A restaurant robot speaks to guests from a shallow steel head that leans forward by 20 degrees. The head's front needs a removable cover.

Positions from the head's centre, x across, y up:

- Head: 248 x 170 outside, corners R30; the cover closes it flush.
- Threads in the head: M4 at x = ±116, y = ±51.5, in 4 mm steel.
- Speaker: behind the cover, 90 x 45, centred at x = -12, y = 0, with its face 7.6 mm from the cover's inside. It must be heard.
- Heat: 4 W from a touchscreen with its amplifier.
- Fingers must be kept out.
- Guests look straight at it; staff wipe it daily.
- Technicians take it off on site.

Needed: 200 a year.

Sound and heat both have to pass, so the cover is a flat sheet of 1.2 mm DC01 with 14 slots of 34 x 4 mm. They stand in rows of 1, 2, 3, 2, 3, 2 and 1, which makes a diamond pattern round the middle. Six of them, in the three middle rows, lie wholly or mostly in front of the speaker. Those six open about 800 mm², all 14 about 1,850 mm². The slots are too narrow for a finger, and since the head leans forward they face slightly downward, so drips run past.

The outline matches the head at 248 x 170 mm with R30 corners. With no folded rim, it needs only a laser cut and powder coating.

Four 4.5 mm holes take M4 screws from the front, so a technician opens the head with one key.

CAD program (build123d, mm):

```python
"""Head cover."""

from build123d import *

SKIN = 1.2
CLEAR = {3: 3.4, 4: 4.5, 5: 5.5, 6: 6.6}
HEAD_W = 248
HEAD_H = 170
HEAD_R = 30
HEAD_SCREWS = (232, 103)
VENT_L, VENT_W, VENT_PITCH, VENT_ROW = 34, 4, 44, 13
VENT_ROWS = (1, 2, 3, 2, 3, 2, 1)

with BuildPart() as part:
    with BuildSketch():
        RectangleRounded(HEAD_W, HEAD_H, HEAD_R)
        for row, count in enumerate(VENT_ROWS):
            with Locations((0, (row - len(VENT_ROWS) // 2) * VENT_ROW)), GridLocations(VENT_PITCH, 0, count, 1):
                SlotOverall(VENT_L, VENT_W, mode=Mode.SUBTRACT)
        with GridLocations(*HEAD_SCREWS, 2, 2):
            Circle(CLEAR[4] / 2, mode=Mode.SUBTRACT)
    extrude(amount=SKIN)

result = part.part
```
